Four lifting screws must turn in step, driven by one central gear. Please design the gear that sits on each screw; we need 1,200 a year.

Heights count up from the screw's collar, on which the gear stands. The screw's journal is 20 mm, with a 6 x 6 x 20 key from 3 to 23 mm, standing 2.5 mm out of the shaft. At 26.3 mm comes the inner ring of a ball bearing, about 30 mm across its face. The stack is clamped from above. Round the bearing, a fixed plate with a 41 mm bore hangs down to 23.3 mm.

The central gear has module 2 and 190 teeth, 20 degrees, from 0 to 22 mm, at a centre distance of 230 mm. Normal torque is 7 N m; a jammed screw can draw 41 N m. Greased, some dust, slow.

The centre distance fixes the teeth: 2 x 230/2 - 190 = 40. Strength is easy. A jam puts 41/0.04 = 1.03 kN on a tooth, and at 20 mm of face that bends it to about 66 MPa. Wear in dusty grease matters more, because play in one gear lets its screw lag. So it is C45, turned, hobbed, induction-hardened on the teeth alone, and ground.

The teeth end at 20 mm, 3.3 mm below the fixed plate. A boss 28 mm across carries on up to 26.3 mm, through the plate's bore, and meets only the bearing's inner ring. Collar, gear and bearing thus clamp into one stack, with no separate spacer.

The keyway is 2.8 mm deep, which clears the key's top, and is broached through. At its corners it leaves the boss a wall of only 0.85 mm, which could crack in a full quench, so the boss stays soft. The teeth are 0.1 mm thinner than nominal, which leaves backlash for errors of centre distance.

The model, in CadQuery:

```python
"""Screw gear."""

import math
import cadquery as cq

HEAVY_T = 12.7
LEAD_IN = 0.5
DECK_TOP, MAT_T = 265, 3
DECK_Z = DECK_TOP - MAT_T - HEAVY_T
RING_H = 22
RING_STEP = 4
PLATFORM_TOP, PLATFORM_T = DECK_Z - RING_H - RING_STEP, 25
PLATFORM_Z = PLATFORM_TOP - PLATFORM_T
LIFT_MODULE = 2
SCREW_TEETH = 40
BACKLASH = 0.2
GEAR_Z = 172
GEAR_W = 20
GEAR_HUB = 28
JOURNAL = 20


def polar(r, angle):
    return (r * math.cos(math.radians(angle)), r * math.sin(math.radians(angle)))


def tooth_gaps(module, count):
    """The gaps between involute spur teeth of 20 degrees, with a tooth centred on +x."""
    pitch, base = module * count / 2, module * count / 2 * math.cos(math.radians(20))
    root, past = pitch - 1.25 * module, pitch + 1.1 * module
    unwound = lambda r: math.tan(math.acos(base / r)) - math.acos(base / r)
    edge = lambda r, way: polar(r, 180 / count + way * math.degrees((math.pi * module + BACKLASH) / 4 / pitch - unwound(pitch) + unwound(max(r, base))))
    foot = max(root, base)
    middle = (foot + past) / 2
    gap = (
        cq.Workplane("XY", origin=(0, 0, -1))
        .moveTo(*edge(past, -1))
        .threePointArc(edge(middle, -1), edge(foot, -1))
        .lineTo(*edge(root, -1))
        .lineTo(*edge(root, 1))
        .lineTo(*edge(foot, 1))
        .threePointArc(edge(middle, 1), edge(past, 1))
        .close()
        .extrude(50)
    )
    return cq.Compound.makeCompound([gap.rotate((0, 0, 0), (0, 0, 1), k * 360 / count).val() for k in range(count)])


def keyway(bore, width, depth):
    """A hub's keyway toward +x, DIN 6885."""
    return cq.Workplane("XY").box(bore / 2 + depth, width, 100, centered=(False, True, True))


GEAR_SEAT = PLATFORM_Z - GEAR_Z
KEY_W = 6
SCREW_KEYWAY = (JOURNAL, KEY_W, 2.8)

hub = (
    cq.Workplane("XY", origin=(0, 0, GEAR_W))
    .circle(GEAR_HUB / 2)
    .extrude(GEAR_SEAT - GEAR_W)
    .faces(">Z")
    .edges()
    .chamfer(0.3)
)
blank = (
    cq.Workplane("XY")
    .circle(LIFT_MODULE * (SCREW_TEETH + 2) / 2)
    .extrude(GEAR_W)
    .faces("<Z or >Z")
    .edges()
    .chamfer(LEAD_IN)
    .union(hub)
    .cut(cq.Workplane("XY").circle(JOURNAL / 2).extrude(50, both=True))
    .faces("<Z or >Z")
    .edges(cq.selectors.RadiusNthSelector(0))
    .chamfer(LEAD_IN)
)

result = blank.cut(tooth_gaps(LIFT_MODULE, SCREW_TEETH)).cut(keyway(*SCREW_KEYWAY))
```
